While a gripper's forks carry a bag from below, something has to press on top so that it doesn't slide when the robot swings. Design the piece that touches the bag.

It hangs on the yoke of a guided air cylinder, 96 × 44 mm, with four M6 threads at ±40 mm along the bag and ±14 mm across it. The cylinder pushes down with 294 N. Bags are up to 600 mm long and 350 wide, of paper or woven plastic, and tear on sharp edges.

With the cylinder up, there are 213 mm between yoke and forks, and 180 mm bags must pass. The forks leave 207 mm free on each side of the middle, and 178 mm at their hubs, above the bag. Every gram counts against the robot's payload. One per machine, 400 a year.

To spread the push without weighing much, the plate is 4 mm aluminium sheet, 480 × 200 mm. Over that area 294 N is only 3 kPa, gentle on a paper bag. It takes 4 of the 213 mm under the yoke and its sunk screw heads take none, which leaves 209 for the bag.

Both long edges are folded up by 25 mm. The bag then meets a bend of 10 mm radius there in place of a cut edge. The folds also make the plate about 40 times stiffer along its length, where it reaches 192 mm beyond the yoke. The stress there is about 6 MPa.

Inside, the folds have a radius of 6 mm. One sheet thickness, 4 mm, would be too tight: 4 mm sheet of alloy 5052-H32 needs 1.5 thicknesses to fold without cracking. The sheet is laser-cut and bent, and its cut edges are broken by 0.4 mm, since the short ends still face the bag. Four 6.6 mm holes take the M6 screws from below. The heads of cap screws would stand out 6 mm towards the bag. Where a firm bag rested on the four 10 mm heads alone, they would press with about 0.9 MPa, 300 times the 3 kPa above, and could tear it. So the holes are countersunk from below, 90° to 13.5 mm across, for countersunk M6 screws. That takes 3.5 of the 4 mm, and the heads lie flush.

The part in CadQuery (millimetres):

```python
"""Press plate."""

import cadquery as cq

SIDES = (-1, 1)  # left, right
CLEAR = {3: 3.2, 4: 4.5, 5: 5.5, 6: 6.6, 8: 9, 10: 11, 12: 13.5, 16: 17.5, 24: 26}
EDGE_BREAK = 0.4
PRESS_PLATE, PRESS_LIP, PRESS_T, PRESS_CORNER = (480, 200), 25, 4, 2
PRESS_BEND = 6  # inside radius of the folds, 1.5 thicknesses for 5052-H32
SINK_D = 13.5  # countersink of 90 degrees for a countersunk M6 screw
YOKE_BOLTS = [(a * 40, b * 14) for a in SIDES for b in SIDES]


def trough(width, z0, bend):
    """A block from z0 up to the top of the lips, with its lower long edges rounded."""
    return (
        cq.Workplane("XY", origin=(0, 0, z0))
        .box(PRESS_PLATE[0], width, PRESS_LIP - z0, centered=(True, True, False))
        .edges("|X and <Z")
        .fillet(bend)
    )


def on_rim(edge):
    """Whether an edge is a cut edge round either side of the folded sheet."""
    centre = edge.Center()
    across = abs(edge.Length() - PRESS_T) < 1e-3  # runs through the thickness
    fold = abs(centre.x) < 1e-3 and centre.z < PRESS_LIP - 1e-3  # runs along a bend
    return not across and not fold


t = PRESS_T
part = trough(PRESS_PLATE[1], -t, PRESS_BEND + t).cut(trough(PRESS_PLATE[1] - 2 * t, 0, PRESS_BEND))
part = part.edges("|Y and >Z").fillet(PRESS_CORNER)
part = part.edges().filter(on_rim).chamfer(EDGE_BREAK)
part = (
    part.faces("<Z")
    .workplane(origin=(0, 0, -t))
    .pushPoints(YOKE_BOLTS)
    .cskHole(CLEAR[6], SINK_D, 90)  # the heads lie flush towards the bag
)

result = part
```
